Design the outer half of a toy soldier's right shin, styled as armour. In mm from the hip: x down, y forward, z outward from the shin's seam.

- The thigh runs inside it down to x 60.5 and out to z 15. Its two sockets, bore 4.91, are at (47, −13.5) and (47, 6.5), from z 13.4 in to z 10.2, each at the bottom of a 7.6 mm recess.
- Ankle at x 104, y 0: a 3 mm pin ending at z 24, with the boot's heel out to z 21 round it and to z 22.4 at x 118.
- Inner half: 2.6 × 8 screws come through it at (74, −28) and (79, 12). Round each, its face on the seam has a 4.6 mm socket, 1.5 mm deep, for a spigot.
- The knee pad has 3 mm pegs on the seam at (24, 24.3) and (53.7, 20.6), leaning 7°.
- Worst load: 50 N sideways at the floor, x 141, shared with the inner half, whose pegs the thigh takes in like sockets across the seam.
- 100,000 a year, in yellow without paint.

The knee joint is what the load tests. 50 N acts 94 mm below the sockets, and 4.7 N·m over the 24 mm between this half's pegs and the inner half's is about 200 N, or 100 N a peg. The pegs are 5 mm with a 2.5 mm hole, so that they don't sink; 100 N on 14.7 mm² is 7 MPa in shear. They are pressed in, 0.09 mm tight, up to 7.2 mm shoulders.

Yellow ABS is injection moulded in a two-plate tool, which forms pegs, ankle socket and screw bosses in one pull. The wall is 1.5 mm, and the core follows the bulging calf so that it stays hollow.

At the ankle a 21 mm disc stands out to z 28. Behind it a 7 mm boss starts at z 21.4, clear of the heel, and holds the pin's end in a 3.2 mm blind bore. The knee pad's pegs lie on the seam, so each shin half has half of each hole.

The part in CadQuery (millimetres):

```python
"""Shin outer right."""

import math
import cadquery as cq


def oblong(x0, x1, y0, y1):
    return [(x0, y0), (x1, y0), (x1, y1), (x0, y1)]


LEG = 104  # hip to ankle
WALL = 1.5
DRAFT, FINE = 1, 0.6  # degrees on walls; on ribs, bosses and pins
TALL = 70  # higher than any shell
PLAY = 0.1  # a side, between mouldings
RUN = 0.2
LEAD = 0.3  # the lead-in chamfer of a peg or bore
PILOT, BOSS = 2.1, 5.5
SPIGOT, SPIGOT_H = 4.4, 1.5  # on each boss: it locates the other half
THIGH_PEGS, THIGH_PEG, THIGH_SOCKET = [(47, -13.5), (47, 6.5)], 5, (10.2, 13.4)  # the shin's pegs, pressed into sockets in the thigh up to their shoulders
SHIN = [(10, -24, 25.5, 17, 4.5), (38, -25, 22, 17.1, 4.5), (50, -26, 20.5, 17.2, 4.5), (64, -28, 19, 17.6, 4.5), (76, -30, 21, 19, 4.5),
        (88, -32, 24.6, 22, 4.2), (97, -34, 29, 24.5, 4), (108, -35, 31, 25, 4), (121, -35, 31, 25, 4)]
CALF = [(46, -23, -4, 15, 2.3), (50, -31, 0, 19.6, 2.4), (58, -37.6, 4, 23.5, 2.5), (70, -41.3, 6, 25.3, 2.5),
    (82, -40.3, 4, 24.8, 2.5), (94, -35.5, -2, 22, 2.5), (101, -31, -8, 15, 2.4)]
CALF_STRIP = [(45, -28, -14, 12, 7), (52, -34, -14, 12, 7), (60, -39.7, -14, 11.5, 7), (70, -42.5, -14, 11.5, 7),
    (82, -41.5, -14, 11.5, 7), (100, -35, -14, 12.5, 7)]
CALF_RIBS, CALF_RIB_END = (61, 70, 80), -16
SHIN_SIDE = [(13, 40), (13, 22.8), (28, 19.5, 12), (38.5, 15, 10), (42, 2, 20), (40, -50), (92, -50), (100, -16, 8),
    (118.5, -10, 13), (118.5, 10, 13), (101, 21, 8), (96, 27, 4), (96, 40)]
SHIN_SCREWS = [(74, -28, 0, 20), (79, 12, 0, 17)]
ANKLE_DISC, ANKLE_HUB, ANKLE_OUT = 21, 13, 28
ANKLE_PANEL = [(104, -8), (95, -8, 6), (82, 6, 4), (93, 13, 10), (104, 12, 3)]
SHIN_TAB = [(89.5, 24), (89.5, 25.9), (95.8, 29), (95.8, 27)]
KNEE_AT, KNEE_TILT = (10, 26), 7  # the knee pad's seam
KNEE_PEGS, KNEE_PEG = (14, 44), 3
ROD = 3
ANKLE_PIN_L = 48


def tan(degrees):
    return math.tan(math.radians(degrees))


def bisect(values, x):
    """How many of the rising values are at or below x."""
    return sum(value <= x for value in values)


def running(steps):
    """The running total of the steps, from 0."""
    totals = [0]
    for step in steps:
        totals.append(totals[-1] + step)
    return totals


def group(parts):
    """Several parts on one stack."""
    return cq.Workplane().newObject([part.val() for part in parts])


def outline(points, z=0, inset=0):
    """A closed wire at height z through corners (x, y) or (x, y, radius), drawn in by inset."""
    spots = [cq.Vector(p[0], p[1], z) for p in points]
    way = math.copysign(1, sum(a.cross(b).z for a, b in zip(spots, spots[1:] + spots[:1])))
    corners = []
    for k, p in enumerate(spots):
        a, b = (p - spots[k - 1]).normalized(), (spots[(k + 1) % len(spots)] - p).normalized()
        turn, along = a.cross(b).z, 1 + a.dot(b)
        p = p + cq.Vector(0, 0, way).cross(a + b) * (inset / along)
        radius = max(points[k][2] - inset * math.copysign(1, turn * way), 0.2) if points[k][2:] and points[k][2] else 0
        reach = radius * abs(turn) / along
        corners.append([p - a * reach, p + (b - a).normalized() * (math.hypot(radius, reach) - radius), p + b * reach] if radius else [p])
    edges = []
    for corner, following in zip(corners, corners[1:] + corners[:1]):
        if corner[1:]:
            edges.append(cq.Edge.makeThreePointArc(*corner))
        edges.append(cq.Edge.makeLine(corner[-1], following[0]))
    return cq.Wire.assembleEdges(edges)


def pad(points, z0, z1, draft=DRAFT):
    """An outline extruded from z0 to z1. It narrows upward by draft."""
    return cq.Workplane(obj=cq.Solid.makeLoft([outline(points, z0), outline(points, z1, (z1 - z0) * tan(draft))], True))


def post(x, y, d, z0, z1, draft=FINE):
    high = z1 - z0
    solid = cq.Solid.makeCone(d / 2, d / 2 - high * tan(draft), high) if draft else cq.Solid.makeCylinder(d / 2, high)
    return cq.Workplane(obj=solid.moved(cq.Location((x, y, z0), (0, 0, 37))))


def stud(x, y, d, z0, z1, blend):
    """A post with a blended top edge."""
    return post(x, y, d + 2 * (z1 - z0) * tan(DRAFT), z0, z1, DRAFT).faces(">Z").edges().fillet(blend)


def peg(x, y, d, tip, root):
    """A straight peg with a lead-in at its tip."""
    return post(x, y, d, tip, root, 0).faces("<Z").edges().chamfer(LEAD)


def bore(x, y, d, mouth, floor, lead=LEAD):
    """A straight hole with a lead-in at its mouth."""
    return post(x, y, d, mouth - 0.1, floor, 0).union(post(x, y, d + 2 * (lead + 0.1), mouth - 0.1, mouth + lead, 45))


def row_at(rows, x):
    """(y0, y1, top, n) at x, on curves that pass through the rows and never overshoot them."""
    x = min(max(x, rows[0][0]), rows[-1][0])
    k = min(bisect([r[0] for r in rows], x), len(rows) - 1) - 1
    rates = [[(v - u) / (b[0] - a[0]) for u, v in zip(a[1:], b[1:])] for a, b in zip(rows, rows[1:])]
    slopes = [rates[0], *([2 * p * q / (p + q) if p * q > 0 else 0 for p, q in zip(a, b)] for a, b in zip(rates, rates[1:])), rates[-1]]
    h = rows[k + 1][0] - rows[k][0]
    t = (x - rows[k][0]) / h
    return [(1 + 2 * t) * (1 - t) ** 2 * a + t * (1 - t) ** 2 * h * p + t * t * (3 - 2 * t) * b + t * t * (t - 1) * h * q
            for a, b, p, q in zip(rows[k][1:], rows[k + 1][1:], slopes[k], slopes[k + 1])]


def section(x, y0, y1, top, n, lean, tilt=0):
    """An arch across x, from just under the parting to top. n: 2 an ellipse, 3 full, 6 nearly square. Its sides lean in, and its plane tilts."""
    y, half, high = (y0 + y1) / 2, (y1 - y0) / 2, top + 0.5
    lean = min(lean * high, 0.5 * half)
    turns = [k * math.pi / 200 for k in range(201)]
    rise = [math.sin(t) ** (2 / n) if 0 < k < 200 else 0 for k, t in enumerate(turns)]
    fine = [((half - lean * r) * math.copysign(abs(math.cos(t)) ** (2 / n), math.cos(t)), high * r) for t, r in zip(turns, rise)]
    run = running(math.dist(a, b) for a, b in zip(fine, fine[1:]))
    spots = [(bisect(run, s := run[-1] * k / 16) - 1, s) for k in range(1, 16)]
    points = [fine[0], *([a + (b - a) * (s - run[i]) / (run[i + 1] - run[i]) for a, b in zip(fine[i], fine[i + 1])] for i, s in spots), fine[-1]]
    points = [cq.Vector(x + tilt * h, y + v, h - 0.5) for v, h in points]
    ways = [cq.Vector(way * high * tilt, -lean, way * high).normalized() * (run[-1] / 16) for way in (1, -1)]
    arch = cq.Edge.makeSpline(points, tangents=ways, parameters=[float(k) for k in range(17)], scale=False)
    return cq.Wire.assembleEdges([arch, cq.Edge.makeLine(points[-1], points[0])])


def body(rows, wall=0, past=(False, False), count=14):
    """A smooth half body along x through rows (x, y0, y1, top, n). With wall, the room inside it, which runs past the ends named."""
    x0, x1 = rows[0][0] + (-1 if past[0] else wall), rows[-1][0] - (-1 if past[1] else wall)

    def inside(x):
        near = [(row_at(rows, x + wall * t / 4), wall * math.sqrt(1 - t * t / 16)) for t in (range(-4, 5) if wall else [0])]
        return x, max(r[0] + w for r, w in near), min(r[1] - w for r, w in near), min(r[2] - w for r, w in near), row_at(rows, x)[3]

    fine = [r for k in range(121) if (r := inside(x0 + (x1 - x0) * k / 120))[2] - r[1] > 2 and r[3] > 0.8]
    run = running(math.hypot(b[0] - a[0], max(abs(v - u) for u, v in zip(a[1:4], b[1:4]))) for a, b in zip(fine, fine[1:]))
    spots = [(min(bisect(run, s := run[-1] * k / (count - 1)), len(run) - 1) - 1, s) for k in range(count)]
    even = [inside(fine[i][0] + (fine[i + 1][0] - fine[i][0]) * (s - run[i]) / (run[i + 1] - run[i])) for i, s in spots]
    tilts = [tan(DRAFT) * (1 - 2 * (r[0] - x0) / (x1 - x0)) for r in even]
    return cq.Workplane(obj=cq.Solid.makeLoft([section(*r, tan(1.5 * DRAFT), tilt) for r, tilt in zip(even, tilts)]))


def band(rows, x, wide, high):
    """A raised band round a body."""
    arches = []
    for along, out, tilt in ((-0.5, -0.4, 1), (-0.25, high, 1), (0.25, high, -1), (0.5, -0.4, -1)):
        y0, y1, top, n = row_at(rows, x + along * wide)
        arches.append(section(x + along * wide, y0 - out, y1 + out, top + out, n, tan(1.5 * DRAFT), tilt * min(tan(DRAFT), wide / top / 6)))
    return cq.Workplane(obj=cq.Solid.makeLoft(arches, True))


def grown(rows, by):
    return [(x, y0 - by, y1 + by, top + by, n) for x, y0, y1, top, n in rows]


def relief(rows, points, high):
    """A raised panel on a body, within an outline."""
    return body(grown(rows, high), count=12).intersect(pad(points, -1, 40, FINE))


def parting():
    """The core's steel under the parting plane."""
    return cq.Workplane("XY", origin=(0, 0, -60)).box(400, 400, 60, centered=(True, True, False))


def bosses(screws):
    """Screw bosses, with spigot and pilot hole."""
    return [post(x, y, BOSS, low, TALL, -FINE)
            .union(peg(x, y, SPIGOT, low - SPIGOT_H, low + 1))
            .cut(post(x, y, PILOT, low - 2, low + deep))
            for x, y, low, deep in screws]


def stock():
    """Plastic under the parting plane, from which pockets in the core form spigots, pegs and lugs."""
    return cq.Workplane("XY", origin=(0, 0, -55.2)).box(380, 380, 55, centered=(True, True, False))


def knee_place():
    return (cq.Location((*KNEE_AT, 0))
            * cq.Location((0, 0, 0), (0, 0, 1), -KNEE_TILT)
            * cq.Location((0, 0, 0), (1, 0, 0), -90))


def make_shin_outer_right():
    (low, face), recess = THIGH_SOCKET, ANKLE_OUT - 0.8
    ribs = [band(CALF, x, 4, 1.3).intersect(pad(oblong(40, 100, -50, CALF_RIB_END), 10, 40)) for x in CALF_RIBS]
    skin = (
        group([body(SHIN, count=16), body(CALF), body(CALF_STRIP)]).combine()
        .union(group(ribs))
        .union(group([relief(SHIN[3:], ANKLE_PANEL, 0.5), pad(SHIN_TAB, -1, 4.5, FINE)]))
        .intersect(pad(SHIN_SIDE, -2, 40))
        .union(group([stud(LEG, 0, ANKLE_DISC, 20, ANKLE_OUT, 1.6), stock()]))
        .cut(post(LEG, 0, ANKLE_HUB, recess, 40, -3))
    )

    thigh_pegs = [post(x, y, THIGH_PEG + 2.2, face, TALL, -FINE)
                  .union(peg(x, y, THIGH_PEG, low, face + 1))
                  .cut(post(x, y, THIGH_PEG / 2, low - 1, face + 2))
                  for x, y in THIGH_PEGS]
    knee_holes = [cq.Workplane(obj=post(x, 0, KNEE_PEG + 1.5 * PLAY, -5, 2, 0).val().moved(knee_place())) for x in KNEE_PEGS]
    core = (
        group([parting(), body(SHIN, WALL, (True, True), 16), body(CALF, WALL), body(CALF_STRIP, WALL, (False, True))]).combine()
        .union(post(LEG, 0, ANKLE_DISC - 2 * WALL, 15, recess - WALL))
        .cut(post(LEG, 0, 7, 21.4, TALL, -FINE))
        .cut(group(thigh_pegs))
        .cut(group(bosses(SHIN_SCREWS)))
        .union(bore(LEG, 0, ROD + RUN, 21.4, ANKLE_PIN_L / 2 + 0.3))  # the ankle pin's socket
        .union(group(knee_holes))
    )
    return skin.cut(core)


result = make_shin_outer_right()
```
